- One shaft raises and lowers a grinding head: by motor at the rear, by ratchet or handwheel in front.
- Datum: the plane square to the shaft through the axis of its bronze wheel (module 2.5, 40 teeth, 20:1, axes 66 mm apart), plus toward the operator.
- Ball bearings, 20 mm bore: -94 to -80 and 158 to 172, in one 47 mm line bore. The shaft goes in along it from the front.
- Motor coupling: 19 mm bore, ending at -100; the shaft may reach -130.
- Ratchet wheel: 19 mm, keyed, 180 to 204. Pawl arm: 19 mm, swinging freely, 204 to 228.
- Dial pinion: 18 mm, keyed, 228 to 254. A friction pad presses at 288.
- Fixed bronze quill: 18 mm, 302 to 378. Clutch sleeve: 18 mm, 384 to 402, with a 5 mm cross pin at 396.
- Keys are 6 mm wide, 22 long.
- Motor 4.6 N m at 1,140 rpm. Greased.
- 60 a year.

Everything on the shaft has to stay in line with the worm, so worm and shaft are one piece, 532 mm long. It is turned from 42CrMo4, then nitrided and ground: hard threads for the bronze wheel and hard journals for quill and pawl arm.

Two starts of module 2.5 against 40 teeth give 20:1. The 32 mm reference diameter completes the 66 mm centres and makes the threads 37 mm across. That passes the 47 mm bearing bore with 5 mm all round.

Forward of the worm the diameters only fall: 25, 20, 19, 18 mm. Bearing, ratchet, arm and pinion slide on in turn, and the 25 mm shoulders locate the bearings. Seats for keyed parts are 0.02 mm over size, and running seats 0.04 under.

Strength decides nothing here: 4.6 N m on the 19 mm end is about 3.4 MPa before the keyseat is counted. Three keyseats and the cross hole complete it.

CAD program (build123d, mm):

```python
"""Feed worm."""

from collections import namedtuple
from math import asin, cos, pi, radians, sin, tan
from build123d import *

PRESS = 0.02
SEAT = 0.011
RUN = 0.04
LEAD_IN = 0.5
Worm = namedtuple("Worm", "module starts teeth d length width")
COLUMN_Y = 172
LIFT_WORM = Worm(2.5, 2, 40, 32, 44, 20)
WORM_BEARINGS = (-94, COLUMN_Y - 14)
HANDWHEEL_Y = -370
FEED_NOSE = -332
HUB_Z = (HANDWHEEL_Y - FEED_NOSE, 8)
CLUTCH_FLANGE = 6
CLUTCH_TRAVEL = 6
UP = (0, 0, 1)
RIGHT = (1, 0, 0)
BACK = (0, 1, 0)
CUT = Mode.SUBTRACT
KEYS = {6: (6, 3.5, 2.8), 8: (7, 4, 3.3), 10: (8, 5, 3.3), 12: (8, 5, 3.3), 18: (11, 7, 4.4)}  # DIN 6885 by width: height, depth in shaft, in hub


def lead_angle(worm):
    return asin(worm.module * worm.starts / worm.d)


def lead(worm):
    return pi * worm.d * tan(lead_angle(worm))


def polar(r, angle, about=(0, 0)):
    return about[0] + r * cos(radians(angle)), about[1] + r * sin(radians(angle))


def at(x, y, z, way=UP, spin=0):
    """A place whose z points along way; its x is the part's x, or y where way lies along x."""
    return Plane((x, y, z), x_dir=BACK if way[0] else RIGHT, z_dir=way).location * Rot(0, 0, spin)


HUB_FACE = HUB_Z[1] - HANDWHEEL_Y
CLUTCH_Z = (HUB_FACE + CLUTCH_TRAVEL, HUB_FACE + CLUTCH_TRAVEL + CLUTCH_FLANGE + 12)
CLUTCH_PIN = CLUTCH_Z[1] - 6
FEED_KEYS = ((19, 57 - COLUMN_Y), (19, 192), (18, 241))  # for coupling, ratchet and pinion


def outline(points):
    """A face through (u, v) or (u, v, corner radius)."""
    with BuildSketch() as sketch:
        with BuildLine():
            Polyline(*[p[:2] for p in points], close=True)
        make_face()
        for u, v, r in (p for p in points if len(p) == 3 and p[2]):
            fillet(sketch.vertices().sort_by_distance((u, v, 0))[0], r)
    return sketch.sketch


def boss(axis, start, end, d, *places, mode=Mode.ADD):
    """Cylinders along an axis, at places given in y, z for x; in x, z for y; in x, y for z."""
    mid = (start + end) / 2
    with Locations([{"x": at(mid, u, v, RIGHT), "y": at(u, mid, v, BACK), "z": at(u, v, mid)}[axis] for u, v in places or [(0, 0)]]):
        Cylinder(d / 2, abs(end - start), mode=mode)


def bore(axis, start, end, d, *places):
    boss(axis, start, end, d, *places, mode=CUT)


def turned(profile, mode=Mode.ADD):
    """Revolves (r, z) about z."""
    revolve(Plane.XZ * outline(profile), Axis.Z, mode=mode)


def led_bore(d, z0, z1, ends=(1, 1)):
    """A bore about z, with a lead-in at the ends that are open."""
    r, (low, high) = d / 2, (LEAD_IN * end for end in ends)
    turned(list(dict.fromkeys([(0, z0), (r + low, z0), (r, z0 + low), (r, z1 - high), (r + high, z1), (0, z1)])), CUT)


def stepped(start, *steps, hole=0, edge=LEAD_IN, ends=(1, 1)):
    """A shaft along z from start; each step is (diameter, the z where it ends). Its free ends are chamfered."""
    points, z = [], start
    for d, end in steps:
        points, z = points + [(d / 2, z), (d / 2, end)], end
    (r0, _), (r1, _), (low, high) = points[0], points[-1], (edge * end for end in ends)
    turned(list(dict.fromkeys([(0, start), (r0 - low, start), (r0, start + low), *points[1:-1], (r1, z - high), (r1 - high, z), (0, z)])))
    if hole:
        led_bore(hole, start, z)


def keyseat(d, width, middle, length, depth=None):
    """A shaft's keyseat, toward +x."""
    with BuildSketch(Plane.YZ.offset(d / 2 - (depth or KEYS[width][1]))) as slot:
        with Locations((0, middle)):
            SlotOverall(length, width, rotation=90)
    extrude(slot.sketch, KEYS[width][0], mode=CUT)


def twisted(face, length, lead):
    """A right-handed helical solid whose section on z = 0 is the face."""
    angle = 360 * length / lead
    return Solid.extrude_linear_with_rotation(Pos(0, 0, -length / 2) * Rot(0, 0, -angle / 2) * face, (0, 0, -length / 2), (0, 0, length), angle)


def worm_gap(worm, height=0):
    """The width of a worm's groove, so far above its root."""
    return (worm.module * (pi / 2 + 0.06) + (2 * height - 2.5 * worm.module) * tan(radians(20))) / cos(lead_angle(worm))


def worm_thread(worm):
    """A worm about z, with a crest toward +x on z = 0."""
    pitch, step, edges = lead(worm) / worm.starts, 360 / worm.starts, []
    heights = [worm.module * 2.25 * k / 6 for k in range(7)]
    side = [(worm.d / 2 - 1.25 * worm.module + h, (pitch - worm_gap(worm, h)) / 2 / pitch * step) for h in heights]
    for mid in (k * step for k in range(worm.starts)):
        up, down = ([Vector(polar(r, mid + way * a)) for r, a in side] for way in (-1, 1))
        edges += [Edge.make_spline(up), Edge.make_three_point_arc(up[-1], polar(side[-1][0], mid), down[-1]), Edge.make_spline(down),
                  Edge.make_three_point_arc(down[0], polar(side[0][0], mid + step / 2), polar(side[0][0], mid + step - side[0][1]))]
    return twisted(Face(Wire(edges)), worm.length, pitch * worm.starts)


half, rear = LIFT_WORM.length / 2, 42 - COLUMN_Y
with BuildPart() as worm:
    add(worm_thread(LIFT_WORM))
    stepped(rear, (19 + PRESS, rear + 30), (20 + SEAT, WORM_BEARINGS[0] + 14), (25, -half), ends=(1, 0))
    stepped(half, (25, WORM_BEARINGS[1]), (20 + SEAT, 180), (19 + PRESS, 204), (19 - RUN, 228), (18 + PRESS, 254), (18 - RUN, CLUTCH_Z[1]), ends=(0, 1))
    for d, middle in FEED_KEYS:
        keyseat(d, 6, middle, 22)
    bore("y", -9, 9, 5, (0, CLUTCH_PIN))

result = worm.part
```
